- Air block of a two-channel vacuum gripper (+x and -x); it also cools the pump.
- Datum: centre axis; heights above the cup lips.
- Housing pads at 34: channel ports (±17.5, ±17.5), silencer at centre, M3 (±20, ±32.5), 3 mm dowels (0, ±17.5). Room 78.8 square.
- Pump foot at 48: suction (-5.5, 12), exhaust (5.5, 12), M3 (±11.5, 7.5 and 33). Motor 32 across, axis at 65, y = -35 to 1, on a 1.25 heat pad; 11 W.
- Valves, 10 x 26, at 52: grip (±32, -21.5), vent (±21.5, -13.5); ports 4 either way in y; M2 at (2.8, 10), (-2.8, -10) from each.
- Check valves, 5 x 5: (±32, -25.5).
- M5 barbs (±32, -2.5 and 17.5); 6 mm standpipes (±32, 7.5).
- M3 bleed jet from silencer to suction: (-5.5, 0).
- Grip valves lead to suction; vents and exhaust to the silencer.
- 2,000 a year.

The block joins some twenty ports and has to conduct 11 W, which rules out plastic. I mill it from 6061 plate, 77 by 74 by 18 mm, and drill the air ways. The work is nearly all straight holes, so a casting would save little.

Suction, exhaust and both channels have to cross. I put the galleries on two levels, at 38.6 and 43.8. They are 4.2 mm wide, so 1 mm of metal separates the levels. There are twelve, each drilled from an outer face and closed with an M5 set screw. Short vertical holes tie them to valves, barbs and pump, and no hose is needed between these.

The top is stepped: rails at 52 for the valves, a seat at 48 for the pump. The motor lies in a cradle of 17 mm radius. That leaves 1 mm for the pad and squeezes it by a fifth.

Pockets between the galleries, from above and below, take out weight.

The model, in CadQuery:

```python
"""Manifold. It carries the pump's 11 W of heat to the housing's floor: running all the time, the pump is about 40 K over the room."""

from math import radians, tan
import cadquery as cq

pitch = 35
coarse = {2: 0.4, 3: 0.5, 4: 0.7, 5: 0.8, 6: 1}


def four(x, y):
    return [(x, y), (-x, y), (-x, -y), (x, -y)]


centre_ports = four(pitch / 2, pitch / 2)
z_pads = 34
face_groove_w = 2
face_groove_depth = 1.15
dowel_d = 3
manifold_spots, manifold_dowels, z_manifold_dowel = four(20, 32.5), [(0, 17.5), (0, -17.5)], 29
manifold_size, z_manifold, z_plinth, z_rail = (77, 74), 42.5, 48, 52
rail_x, rail_end, valve_deck_y, plinth_x = 26.5, 26, 1, 15
gallery_x, vent_valve_x, z_low, z_high, z_pocket_roof = 32, 21.5, 38.6, 43.8, 40.3
front_barb_y, sensor_y = -2.5, 7.5
valve_screws = [(2.8, 10), (-2.8, -10)]
valve_port = 4
suction_y, vent_y = -pitch / 2 - 2 * valve_port, -pitch / 2 + 2 * valve_port
check_d, check_h = 5, 5
pump_h = 34
z_pump = z_plinth + pump_h / 2
pump_port_x, pump_port_y, pump_seal, pump_spots = 5.5, 12, 5, [(x, y) for x in (11.5, -11.5) for y in (7.5, 33)]
standpipe_spigot = (6, 4.5)
UP, DOWN = (0, 0, 1), (0, 0, -1)


def drilling(at, along, d, depth, tap=0, tap_depth=0, tip=140):
    """The solid that a drilled or tapped hole takes away."""
    r, point = d / 2, d / 2 / tan(radians(tip / 2)) * (tip < 180)
    mouth = [(tap / 2, 0), (tap / 2, tap_depth), (r, tap_depth)] if tap else [(r, 0)]
    outline = [(0, 0), *mouth, (r, depth), (0, depth + point)]
    cutter = cq.Workplane("XZ").polyline(outline).close().revolve(360, (0, 0, 0), (0, 1, 0))
    return cutter.val().moved(cq.Plane(at, normal=along).location)


def tapped(at, along, size, tap_depth, depth):
    return drilling(at, along, round(size - coarse[size], 1), depth, size, tap_depth)


def dowel_hole(at, along, d, end):
    """Reamed to the height end, just past the tip of its dowel or spigot, and drilled a little further."""
    return drilling(at, along, d, abs(end - at[2]) + 0.5, tip=180)


def drill(body, *tables):
    """Cuts drilled and tapped holes from the body."""
    return body.cut(cq.Workplane().newObject([hole for holes in tables for hole in holes]))


sides = (1, -1)
grip_spots = [(s * gallery_x, suction_y + valve_port) for s in sides]
vent_spots = [(s * vent_valve_x, vent_y - valve_port) for s in sides]
valve_spots = grip_spots + vent_spots
check_spots = [(s * gallery_x, suction_y) for s in sides]
arm_barbs = [(s * gallery_x, y) for s in sides for y in (front_barb_y, pitch / 2)]
sensor_spots = [(s * gallery_x, sensor_y) for s in sides]
pump_ports = [(-pump_port_x, pump_port_y), (pump_port_x, pump_port_y)]  # suction, exhaust
bleed_spot = (-pump_port_x, 0)
edge_x, edge_y = manifold_size[0] / 2, manifold_size[1] / 2


def gallery(at, along, depth):
    """A set screw with thread sealant plugs its mouth."""
    return tapped(at, along, 5, 5, depth)


galleries = [gallery((s * gallery_x, rail_end, z_high), (0, -1, 0), rail_end + pitch / 2) for s in sides]
galleries += [gallery((s * edge_x, y, z), (-s, 0, 0), edge_x - x) for s in sides for y, z, x in ((pitch / 2, z_low, pitch / 2), (-pitch / 2, z_low, pitch / 2), (suction_y, z_high, -0.5), (vent_y, z_low, -0.5))]
galleries += [gallery((-pump_port_x, -edge_y, z_high), (0, 1, 0), edge_y + pump_port_y + 0.5), gallery((pump_port_x, edge_y, z_low), (0, -1, 0), edge_y - vent_y + 0.5)]
manifold_holes = {
    "barbs": [tapped((x, y, z_rail), DOWN, 5, 5.2, z_rail - (z_high if y == front_barb_y else z_low) + 0.5) for x, y in arm_barbs],
    "standpipes": [dowel_hole((x, y, z_rail), DOWN, standpipe_spigot[0], z_rail - standpipe_spigot[1] - 0.3) for x, y in sensor_spots],
    "high ports": [drilling((x, y, z_rail), DOWN, 3, z_rail - z_high) for x, y in check_spots + sensor_spots],
    "low ports": [drilling((x, y, z_rail), DOWN, 3, z_rail - z_low) for x, y in [(x, -pitch / 2) for x, _ in valve_spots] + [(x, vent_y) for x, _ in vent_spots]],
    "pump ports": [drilling((x, y, z_plinth), DOWN, 3.3, z_plinth - z) for (x, y), z in zip(pump_ports, (z_high, z_low))],
    "check seats": [drilling((x, y, z_rail), DOWN, check_d - 0.3, check_h, tip=180) for x, y in check_spots],
    "valve screws": [tapped((x + u, y + v, z_rail), DOWN, 2, 4.2, 4.9) for x, y in valve_spots for u, v in valve_screws],
    "pump screws": [tapped((x, y, z_plinth), DOWN, 3, 7, 8.5) for x, y in pump_spots],
    "screws": [drilling((x, y, z_manifold), DOWN, 3.4, z_manifold - z_pads, tip=180) for x, y in manifold_spots],
    "screw sinks": [drilling((x, y, z_manifold), DOWN, 6, 3.2, tip=180) for x, y in manifold_spots],
    "ports": [drilling((x, y, z_pads), UP, 5, z_low - z_pads + 0.5) for x, y in centre_ports + [(pump_port_x, 0)]],
    "bleed": [tapped((*bleed_spot, z_pads), UP, 3, 5, z_high - z_pads)],
    "dowels": [dowel_hole((x, y, z_pads), UP, dowel_d + 0.03, z_manifold_dowel + 8.5) for x, y in manifold_dowels],
}


def manifold_blank():
    corners = [(edge_x, -edge_y, 8), (edge_x, rail_end, 2), (rail_x, rail_end, 4.5), (rail_x, edge_y, 4)]
    half = [(x, y) for x, y, _ in corners]
    points = half + [(-x, y) for x, y in half[::-1]]
    blank = cq.Workplane("XY", origin=(0, 0, z_pads)).polyline(points).close().extrude(z_rail - z_pads)
    for x, y, radius in corners:
        for s in sides:
            corner = cq.selectors.NearestToPointSelector((s * x, y, (z_pads + z_rail) / 2))
            blank = blank.edges(corner).fillet(radius)
    return blank


def pocket(x0, x1, y0, y1, bottom, top):
    """A milled pocket with round corners, on both sides if it lies clear of the middle."""
    spots = [(s * (x0 + x1) / 2, (y0 + y1) / 2) for s in (sides if x0 > 0 else (1,))]
    return (
        cq.Workplane("XY", origin=(0, 0, bottom))
        .pushPoints(spots)
        .rect(x1 - x0, y1 - y0)
        .extrude(top - bottom)
        .edges("|Z")
        .fillet(4.1)
    )


# What is milled from above and what from below: the pump's seat, and pockets between the galleries that save weight.
far = edge_y + 10
above = [
    (plinth_x, rail_x, valve_deck_y, far),
    (plinth_x, far, rail_end, far),
    (12.5, rail_x, -far, -28.8),
    (-8, 8, 18.5, far),
]
below = [
    (plinth_x, far, -5.5, 8),
    (27.5, far, -5.5, 13.5),
    (25, far, -far, -21.5),
    (-14, 14, -far, -24),
]

manifold = manifold_blank().cut(pocket(-rail_x, rail_x, valve_deck_y, far, z_plinth, z_rail))
for extent in above:
    manifold = manifold.cut(pocket(*extent, z_manifold, z_rail))
for extent in below:
    manifold = manifold.cut(pocket(*extent, z_pads, z_pocket_roof))

# the motor's cradle
cradle = cq.Workplane("XZ", origin=(0, -edge_y, z_pump)).circle(pump_h / 2).extrude(-edge_y - valve_deck_y)
manifold = manifold.cut(cradle)

# Grooves for the pump's O-rings
seal_grooves = (
    cq.Workplane("XY", origin=(0, 0, z_plinth))
    .pushPoints(pump_ports)
    .circle(pump_seal / 2 + face_groove_w)
    .circle(pump_seal / 2)
    .extrude(-face_groove_depth)
)
manifold = manifold.cut(seal_grooves)

manifold = drill(manifold, galleries)
manifold = drill(manifold, *manifold_holes.values())

result = manifold
```
